An 8 mm rubber hose runs past a throttle body and has to be held to it, without tools, at a cast aluminium fin. The fin's front edge is 1.8 mm thick and thickens by 1.5 degrees a side toward the back; it is free for 8 mm behind the edge. Two horns on the edge leave 9.7 mm between them along the hose. One side of the fin has a notch from 4.8 to 6.8 mm behind the edge, cut to 0.35 mm from the fin's middle plane and 4.4 mm long at full depth, with ends of 3 mm radius, centred 3.1 mm from one horn. The hose passes parallel to the edge, just in front of it and on the side away from the notch. It weighs little, but the engine shakes. Plan for 200,000 a year.

Both joints are snaps, so the piece has to flex: I mould it in PA6, as one outline along the pull with half a degree of draft.

Two jaws, 1.2 mm thick, reach 7 mm over the fin. Their gap is 1.9 mm, while the fin grows to about 2.2 mm at that depth, so they are spread slightly and don't rattle. A barb 0.4 mm high on one jaw drops into the notch. Its ramp faces the mouth and its square side holds against pulling off. The holder is 9.5 mm long and so has 0.2 mm of play between the horns, which stop it from sliding along the hose.

The ring has an 8.2 mm bore and a 100 degree opening. Rounded lips narrow the opening to about 5.6 mm: the soft hose can be pressed through, but does not shake out.

The model, in CadQuery:

```python
"""Hose holder."""

from math import cos, hypot, radians, sin, tan
import cadquery as cq


def polar(radius, angle):
    return (radius * cos(radians(angle)), radius * sin(radians(angle)))


FIN_T = 1.8
HOLDER_H = 9.5
HOLDER_WALL = 1.2
HOLDER_BORE = 8.2
HOLDER_RING = (-5, -3.4)
HOLDER_GAP = (208, 100)
CATCH_Y = 5
CATCH_H = 6
CATCH_X = 0.55
DRAFT = 0.5

# Jaws that grip the fin, and an open ring for a hose; the origin is the fin's front edge.
jaw, ring = FIN_T / 2, HOLDER_BORE / 2

jaw_outline = (
    cq.Sketch()
    .polygon([
        (-jaw - HOLDER_WALL - 0.1, -HOLDER_WALL),
        (jaw + HOLDER_WALL + 0.1, -HOLDER_WALL),
        (jaw + HOLDER_WALL, 7),
        (-jaw - HOLDER_WALL, 7),
        (-jaw - HOLDER_WALL - 0.1, -HOLDER_WALL),
    ])
    .vertices(">X").fillet(0.8)
    .reset()
    .vertices(">Y").fillet(0.4)
    .reset()
)
holder = cq.Workplane("XY").placeSketch(jaw_outline).extrude(HOLDER_H, taper=DRAFT)

# open ring with rounded lips
ring_plane = cq.Workplane("XY", origin=(*HOLDER_RING, 0))
gap_ends = (HOLDER_GAP[0], sum(HOLDER_GAP))
holder = (
    holder
    .union(ring_plane.circle(ring + HOLDER_WALL).extrude(HOLDER_H, taper=DRAFT))
    .cut(ring_plane.circle(ring).extrude(HOLDER_H, taper=-DRAFT))
    .cut(
        ring_plane
        .polyline([(0, 0)] + [polar(9, angle) for angle in gap_ends])
        .close()
        .extrude(HOLDER_H)
    )
)
for angle in gap_ends:
    lip = ring_plane.moveTo(*polar(ring + 0.7, angle)).circle(0.85).extrude(HOLDER_H, taper=DRAFT)
    holder = holder.union(lip)

# slot for the fin with a flared mouth, drawn at the top where the draft makes it widest
spread = HOLDER_H * tan(radians(DRAFT))
slot = jaw + 0.05 + spread
flare = 0.35 / 0.7  # sideways per length
flare_tip = 6.3 - (jaw + 0.05) / flare - spread * hypot(1, flare) / flare
slot_end = 8  # past the jaws
flare_end = (slot_end - flare_tip) * flare
top = cq.Workplane("XY", origin=(0, 0, HOLDER_H))
holder = (
    holder
    .cut(
        top
        .polyline([(-slot, -spread), (slot, -spread), (slot, slot_end), (-slot, slot_end)])
        .close()
        .extrude(-HOLDER_H, taper=DRAFT)
    )
    .cut(
        top
        .polyline([(0, flare_tip), (flare_end, slot_end), (-flare_end, slot_end)])
        .close()
        .extrude(-HOLDER_H, taper=DRAFT)
    )
)

# barb
barb = (
    cq.Workplane("XY", origin=(CATCH_X, CATCH_Y, 0))
    .polyline([(0, 0), (1, 0), (1, 1.8), (0.65, 1.8), (0, 0.3)])
    .close()
    .extrude(CATCH_H, taper=DRAFT)
)

result = holder.union(barb)
```
